Inside a breaker truck, a control lead Ø16 and a thinner sensor lead hang between the deck and a control plate far below, and need a support that keeps them apart and away from moving levers. The control plate's front face is the datum for x: it has two M6 nuts, 36 apart, at a height of 295 mm, and its top edge is at 305; the deck's underside is at 682, with two M6 threads, also 36 apart, at x 20. The thick lead is held by bought clips with an M4 screw 15 mm beside its axis, the thin one by cable ties, each at three heights; beyond the leads' weight, expect a hand's pull of 50 N. Yearly need: 400.

Both ends offer a flat face, one upright and one overhead, so an angle joins them: a strip 64 mm wide and 399 high, with a flange at the top that lies under the deck. S235 sheet of 3 mm is laser cut, folded once, tapped and zinc plated. The strip overlaps the control plate by 22 mm. All four screw holes are 6.6 wide, which gives the M6 screws 0.3 mm of play each way. Sideways that will do, but not in height: the deck is welded into the case and the control plate stands on the case's floor, 616 mm below, so the nuts can lie some 2 mm too high or too low. The two lower holes are therefore upright slots of 6.6 × 12, which give 3 mm each way: those 2, and 1 for the error of the part's own fold.

The leads get a lane each, 25 mm apart between their axes. For the thick one there are M4 threads at 370, 480 and 590, cut straight into the sheet; 3 mm holds four turns, which is enough for a clip. For the thin one, pairs of slots of 4 × 8 at 370, 450 and 530 leave bridges 10 mm wide, round which a tie is drawn. So neither lead needs a loose bracket.

The part in OpenSCAD (millimetres):

```openscad
// Cable riser. Runs from the control plate up to the deck, with a row of bridges for cable ties and one of threads for clips.
// The control plate's front face, the brief's datum for x, lies at x = 143 here; y = 0 is the strip's middle, and heights are the brief's.

$fn = 96;

case_top = 690;
deck_t = 8;
deck_under = case_top - deck_t;
control_x = 140;
control_t = 3;
control_face = control_x + control_t;
riser_z = 295;
riser_t = 3;
riser_w = 64;
riser_screws = [-18, 18];
riser_ties = [370, 450, 530];
riser_clips = [370, 480, 590];
tie_lane = -17;
clip_lane = 8;
WIDE_CLIP_REACH = 15;
screw_d = 6.6;
slot_h = 12;  // the nuts can lie 2 mm too high or too low, and the fold has its own error
clip_d = 4;
eps = 0.1;

function polar(r, angle, centre = [0, 0]) = centre + r * [cos(angle), sin(angle)];

function arc(r, start, end, centre) =
    let (steps = $fn / 4)
    [for (i = [0 : steps]) polar(r, start + (end - start) * i / steps, centre)];

// The section of a sheet of thickness t, up from the foot and out to the tip, bent to an inside radius of t.
module folded(t, foot, corner, tip) {
    bend = corner + [2 * t, -2 * t];
    polygon(concat(
        [[corner.x, foot]],
        arc(2 * t, 180, 90, bend),
        [[tip, corner.y], [tip, corner.y - t]],
        arc(t, 90, 180, bend),
        [[corner.x + t, foot]]
    ));
}

module rounded_box(size, r) {
    offset(r = r) square([size.x - 2 * r, size.y - 2 * r], center = true);
}

// Cuts a sketch in Y and Z through the upright sheet.
module cut_upright() {
    translate([control_face - eps, 0, 0])
        rotate([90, 0, 90])
            linear_extrude(riser_t + 2 * eps) children();
}

difference() {
    rotate([90, 0, 0])
        linear_extrude(riser_w, center = true)
            folded(riser_t, riser_z - 12, [control_face, deck_under], control_face + riser_t / 2 + 30);

    cut_upright() {
        for (y = riser_screws) hull() {
            for (s = [-1, 1]) translate([y, riser_z + s * (slot_h - screw_d) / 2]) circle(d = screw_d);
        }
    }

    for (y = riser_screws)
        translate([control_face + 20, y, deck_under - riser_t - eps])
            cylinder(d = screw_d, h = riser_t + 2 * eps);

    cut_upright() {
        for (s = [-1, 1], z = riser_ties)
            translate([tie_lane + s * 7, z]) rounded_box([4, 8], 1.5);
    }

    cut_upright() {
        for (z = riser_clips)
            translate([clip_lane + WIDE_CLIP_REACH, z]) circle(d = clip_d);
    }
}
```
